A micro servo's wiring bay needs a cover that can be fitted last, holds the control board and lets the lead out. Volume is 100,000 a year, in dry use.

Measured down from the seam, with X from the lead's end:
- the case above is 19.4 × 8 mm with 0.9 mm corners, and has 0.98 mm sockets, 4 mm deep, 1 mm in from each side;
- the board, 11 × 6.8 mm, is centred at X = 7.2 with its underside at 0.7 mm; ribs above limit its lift;
- a 6 mm motor at X = 15.84 reaches 2.4 mm, and its tags 2.8 mm;
- three 0.9 mm cores lie side by side and leave at X = 0;
- a tongue from the case above, 2.6 mm wide, comes down to 2.3 mm and must press on them.

The cover may be up to 4.5 mm deep. It bears only handling loads and the tug on the lead.

The motor's tags set the depth: they end 2.8 mm below the seam, so an inner floor at 3.0 mm clears them by 0.2 mm. With a 0.5 mm floor the cover is 3.5 mm deep. PA6 fills that thickness, and everything draws toward or away from the seam, with 0.5° of draft on the walls.

Four half-buried ribs end 0.7 mm below the seam and support the board near its edges. The ribs above shut it in, so it needs no screws.

The lead's notch is 2.8 mm wide for 2.7 mm of cable. Between its floor and the tongue only 0.7 mm remains, so 0.9 mm cores are squeezed by 0.2 mm and a tug doesn't go straight to the solder.

Columns in the corners carry 1 mm pegs, 2.7 mm long. They press into the 0.98 mm sockets and have chamfered tips to find them.

The part in CadQuery (millimetres):

```python
"""Bottom cover. Z runs up from its underside, so the seam that the brief measures down from is at Z = 3.5."""

import cadquery as cq

LENGTH = 19.4
WIDTH = 8
WALL, CORNER_R, DRAFT = 0.5, 0.9, 0.5
LOWER_SEAM = 3.5
BOTTOM_EDGE_R = 0.4
PEG_D = 1
PEG_INSET = 1
LOWER_PEG = 2.7
COLUMN_D = 1.5
LEAD_IN = 0.1
FLOOR_R = 0.15
BOARD_T = 0.6
BOARD_X = 7.2
BOARD_PLAY = 0.1
BOARD_Z = LOWER_SEAM - BOARD_PLAY - BOARD_T  # shut in between the ends of four ribs in the cover and two in the middle case
BOARD_RIB_D = 0.9
BOARD_RIB_PITCH = 7
LEAD_D = 0.9
NOTCH_W = 3 * LEAD_D + 0.1
PEGS = [(x, y) for x in (PEG_INSET, LENGTH - PEG_INSET) for y in (PEG_INSET - WIDTH / 2, WIDTH / 2 - PEG_INSET)]
SEAM_DOWN = cq.Plane(origin=(0, 0, LOWER_SEAM), xDir=(1, 0, 0), normal=(0, 0, -1))


def case_outline():
    return cq.Sketch().push([(LENGTH / 2, 0)]).rect(LENGTH, WIDTH).reset().vertices().fillet(CORNER_R).reset()


def cover_room_outline():
    """The room in a cover, with a column in each corner that carries a peg."""
    return (
        cq.Sketch()
        .push([(LENGTH / 2, 0)])
        .rect(LENGTH - 2 * WALL, WIDTH - 2 * WALL)
        .reset()
        .push(PEGS)
        .circle(COLUMN_D / 2, mode="s")
        .reset()
        .clean()
        .vertices()
        .fillet(FLOOR_R)
        .reset()
    )


def lead_notch():
    return cq.Workplane(origin=(-WALL, 0, WALL)).box(
        3 * WALL, NOTCH_W, LOWER_SEAM - WALL, centered=(False, True, False)
    )


cover = (
    cq.Workplane(SEAM_DOWN)
    .placeSketch(case_outline())
    .extrude(LOWER_SEAM, taper=DRAFT)
    .faces("<Z")
    .edges()
    .fillet(BOTTOM_EDGE_R)
)
room = cq.Workplane(SEAM_DOWN).placeSketch(cover_room_outline()).extrude(LOWER_SEAM - WALL, taper=DRAFT)
cover = cover.cut(room).cut(lead_notch())

# Four ribs that the board lies on
ribs = (
    cq.Workplane(origin=(BOARD_X, 0, WALL))
    .rarray(BOARD_RIB_PITCH, WIDTH - 2 * WALL, 2, 2)
    .circle(BOARD_RIB_D / 2)
    .extrude(BOARD_Z - WALL)
)
pegs = cq.Workplane(origin=(0, 0, LOWER_SEAM)).pushPoints(PEGS).circle(PEG_D / 2).extrude(LOWER_PEG)

result = cover.union(ribs).union(pegs).faces(">Z").edges().chamfer(LEAD_IN)
```
